A small robot's left gearbox has to be fixed to the flat foam backing of its upright circuit board, across a gap of 0.5 mm; 20,000 are needed a year. Measured from the wheel axle, with x to the rear and y up, the gearbox face spans x -10.5 to 26 and y ±11.25. The backing's lower front corner is at (-17.9, -1.4); its lower edge falls 18 degrees toward the rear, and its front edge leans 18 degrees rearward from y. A battery box stands on the backing from y 11.25 up. Two wires cross the gap and must stay free: one of 2.6 mm at (20.6, -8.75), and one of 1.2 mm through a 3.2 mm hole at (-10.4, 1.3). A held wheel twists the joint with 0.05 N m, indoors.

The joint has to fill 0.5 mm and hold a twist without any tool, so I use double-sided foam tape of that thickness, die-cut to shape. Foam also takes up small unevenness of the two faces.

The outline covers most of the gearbox face, about 620 mm². At a mean radius of 11 mm the twist is 0.05 / 0.011 = 4.5 N, or about 7 kPa of shear, which is light for such tape.

The lower rear corner is cut away at x 17.5 and y -5.5, which keeps the edges over 3 mm from the middle of the thick wire. The front is cut back to x -8 below y 3, clear of the hole for the thin one. The lower edge slopes from (-8, -4) to (9, -10) to stay on the backing. The top stops at y 11, just under the battery box. Above the front notch a tongue runs forward to x -15. Corners have 0.6 mm radii.

CAD program (CadQuery, mm):

```python
"""Left pad."""

import cadquery as cq

LEFT_PAD_T = 0.5
LEFT_PAD = [(x, y, 0.6) for x, y in ((25, 11), (-12.5, 11), (-15, 3), (-8, 3), (-8, -4), (9, -10), (17.5, -10), (17.5, -5.5), (25, -5.5))]


def blank(corners, thickness):
    """A flat outline through corners (x, y, radius), counter-clockwise."""
    body = cq.Workplane("XY").polyline([c[:2] for c in corners]).close().extrude(thickness)
    for x, y, r in corners:
        corner = cq.selectors.NearestToPointSelector((x, y, thickness / 2))
        body = body.edges("|Z").edges(corner).fillet(r)
    return body


def make_left_pad():
    return blank(LEFT_PAD, LEFT_PAD_T)


result = make_left_pad()
```
